The front edge of a table for heavy boards has a row of rollers on one long axle, so that boards slide on and off. The axle needs support between the rollers.

Positions are from the axle's centre.

- Axle: 12 mm, pushed in from the side through all supports.
- Rollers: 50 mm across, 75.4 mm wide, at a pitch of 101.1 mm.
- A flat steel bar runs across the table 29 mm behind. It is 90 mm high, from 65 mm below to 25 mm above, and the support is fixed to it permanently.
- Boards touch only the rollers, never the supports, from above or from the front.
- At worst 2 kN rests on one roller, shared by the supports beside it.
- Seven supports a table, three tables a machine: 1,260 a year.

A plain block does it: bright-drawn S235 flat bar, 25 × 40 mm, sawn 42 mm long and drilled once. At 1,260 a year that is two short operations and no tool.

The gap between rollers is 101.1 − 75.4 = 25.7 mm. A 25 mm block fills it, so it also keeps the rollers in their places, with about 0.35 mm a side. Hot-rolled bar won't do: at this thickness it may be 1 mm over, and would jam the rollers.

The block is 40 mm high and centred on the axle. Its top lies 5 mm below the rollers' tops, and its front, 13 mm ahead, stays 12 mm behind theirs. Its square front corners lie 23.9 mm from the axle's centre, about 1 mm inside the rollers' radius of 25 mm, so a board that comes in low or tilted meets the rollers first. A block of 25 × 45 mm bar, 50 mm long, would also stay below and behind the rollers, but its corners, 30.8 mm from the centre, would stand 5.8 mm outside them and be struck. The block's back is welded to the bar.

The hole is 12.5 mm; the half millimetre lets the axle pass all seven after welding. With 1 kN on a lever of 29 mm, the root sees 29 N·m, or 4.4 MPa.

CAD program (FreeCAD, mm):

```python
"""Nose tooth: the support between two rollers.

The origin is the axle's centre; x points to the front, y is vertical and z runs along the axle.
"""

import FreeCAD as App
import Part
from FreeCAD import Vector

Z = Vector(0, 0, 1)
AIR_BOX_X = (10, 2085)
NOSE_X = 2134
NOSE_AXLE = 12
NOSE_TOOTH = 25
NOSE_BAR = 20


def about(centre, size):
    return centre - size / 2, centre + size / 2


def block(xs, ys, zs):
    return Part.makeBox(*(b - a for a, b in (xs, ys, zs)), Vector(xs[0], ys[0], zs[0]))


tooth = block((AIR_BOX_X[1] + NOSE_BAR - NOSE_X, 13), about(0, 40), about(0, NOSE_TOOTH))  # its front corners stay inside the rollers' radius of 25
hole = Part.makeCylinder((NOSE_AXLE + 0.5) / 2, NOSE_TOOTH, Vector(0, 0, -NOSE_TOOTH / 2), Z)

result = tooth.cut(hole)
Part.show(result)
```
